The slot along the top of a linear axis, 53 mm wide and 1,320 long, has to stay closed against chips while a carriage travels through it. Magnets 31 mm each side of the middle hold the cover down, and the carriage lifts it by 5.5 mm over ramps of 40 mm radius, through a channel 70 wide and 3 high. At each end it enters a pocket 12.5 deep, 5 high and 69 wide on its floor, where a 12 mm wide bar clamps it; behind the far pocket an opening 20 wide leads to the outer face, 20 mm from the beam's end, and there it is drawn taut with about 40 N. The yearly need is 150.

The cover must cling to magnets and spring flat after every pass, so it is hard 301 stainless, laser cut from strip. At 0.15 mm thick, bending over the ramps costs 190,000 × 0.15 / (2 × 40) = 360 MPa, which it bears elastically. The hump in it is never formed; it is only the shape that the carriage gives it, and it travels along.

A width of 68 covers the magnets and overlaps the slot by 7.5 mm each side, with 1 mm free on each side in the carriage's channel and 0.5 mm in the pockets.

At the drive end the strip reaches 12 mm into the pocket, the full width of the bar. At the far end it narrows to a tail 16 wide, which passes the opening and stops 2.5 mm inside the outer face. A hook in the tail's 3 mm hole draws it taut. At 40 N the tail sees 40 / (13 × 0.15) = 21 MPa. The shoulder starts 2 mm short of the pocket's floor, as room for the take-up. The tail needs that room too: drawn out by the full 2 mm, it still ends 0.5 mm inside. If it stopped only 1 mm inside, its bare 0.15 mm edge would then stand 1 mm out of the outer face, where it can cut a hand. The hole is centred 3 mm from the tail's end, which leaves it 1 mm clear of the clamp bar; a 4 mm hole centred 4 mm from the end would reach 0.5 mm under the bar.

The part in OpenSCAD (millimetres):

```openscad
// Top strip. x = 0 is under the carriage's middle, z = 0 on the beam's top; the beam's far end is at x = -718, its drive end at x = 602.

$fn = 360;
eps = 0.01;

PAST = 10;

STROKE = 950;
LENGTH = STROKE + 440;
BLOCK_T = 50;
PLATE_T = 20;
NEAR_X = -BLOCK_T;
FAR_X = PLATE_T - LENGTH;
STRIP_T = 0.15;
STRIP_SLOPE = 15;
STRIP_R = 40;
CREST_X = 2;
POCKET_DEPTH = 12.5;  // its floor stops the clamp bar
BAR_W = 12;
CLAMP_T = 1;
TAKE_UP = 2;  // of each strip, as it is drawn taut
TAIL_W = 16;  // the top strip's pull tail
TAIL_R = 2;

// The top strip's tail ends 0.5 inside the end plate's outer face when it is drawn out by the full take-up
strip_w = 68;
strip_past = [PLATE_T - TAKE_UP - 0.5, BAR_W];  // into the end plate, into the drive block
carriage_x = -652;
hook = [3, 3];  // diameter of the hook hole, and its distance from the strip's far end
lift = 5.5;
TABLE_L = 230;

start = FAR_X - strip_past[0] - carriage_x;
end = NEAR_X + strip_past[1] - carriage_x;

function unit(v) = v / norm(v);

// Points of the arc that rounds corner p between its neighbours a and b
function corner_arc(a, p, b, r) =
    let (
        u = unit(a - p),
        w = unit(b - p),
        angle = acos(u * w),
        centre = p + unit(u + w) * r / sin(angle / 2),
        from = p + u * r / tan(angle / 2) - centre,
        first = atan2(from[1], from[0]),
        turn = sign(cross(p - a, b - p)) * (180 - angle),
        steps = ceil($fn * abs(turn) / 360)
    )
    [for (i = [0 : steps]) centre + r * [cos(first + turn * i / steps), sin(first + turn * i / steps)]];

// An outline through corners [u, v, radius]
module outline(corners) {
    n = len(corners);
    xy = [for (c = corners) [c[0], c[1]]];
    polygon([
        for (i = [0 : n - 1])
            each corners[i][2] > 0
                ? corner_arc(xy[(i + n - 1) % n], xy[i], xy[(i + 1) % n], corners[i][2])
                : [xy[i]]
    ]);
}

function symmetric(half) =
    concat(half, [for (i = [len(half) - 1 : -1 : 0]) [-half[i][0], half[i][1], half[i][2]]]);

// Corners [x, z] of the strip's underside. The hump is elastic and travels with the carriage.
crest = TABLE_L / 2 + CREST_X;
foot = crest + lift / tan(STRIP_SLOPE);
strip_path = [
    [start - eps, 0], [-foot, 0], [-crest, lift],
    [crest, lift], [foot, 0], [end + eps, 0]
];

module strip_edge() {
    shift = STRIP_T * tan(STRIP_SLOPE / 2);
    under = [0, STRIP_R + STRIP_T, STRIP_R, STRIP_R, STRIP_R + STRIP_T, 0];
    over = [0, STRIP_R, STRIP_R + STRIP_T, STRIP_R + STRIP_T, STRIP_R, 0];
    side = [0, -1, -1, 1, 1, 0];
    outline(concat(
        [for (i = [0 : 5]) [strip_path[i][0], strip_path[i][1], under[i]]],
        [for (i = [5 : -1 : 0]) [strip_path[i][0] + side[i] * shift, strip_path[i][1] + STRIP_T, over[i]]]
    ));
}

// The outline and the hook hole of the strip, which runs from start, its far end, to end
module strip_blank() {
    half = strip_w / 2;
    shoulder = start + strip_past[0] - POCKET_DEPTH + TAKE_UP;
    side = [
        [half, end, 0],
        [half, shoulder, 0],
        [TAIL_W / 2, shoulder, TAIL_R / 2],
        [TAIL_W / 2, start, TAIL_R]
    ];
    difference() {
        linear_extrude(2 * PAST, center = true)
            outline([for (c = symmetric(side)) [c[1], c[0], c[2]]]);
        translate([start + hook[1], 0, 0])
            cylinder(d = hook[0], h = 2 * CLAMP_T, center = true);
    }
}

intersection() {
    rotate([90, 0, 0])
        linear_extrude(strip_w + 2 * eps, center = true)
            strip_edge();
    strip_blank();
}
```
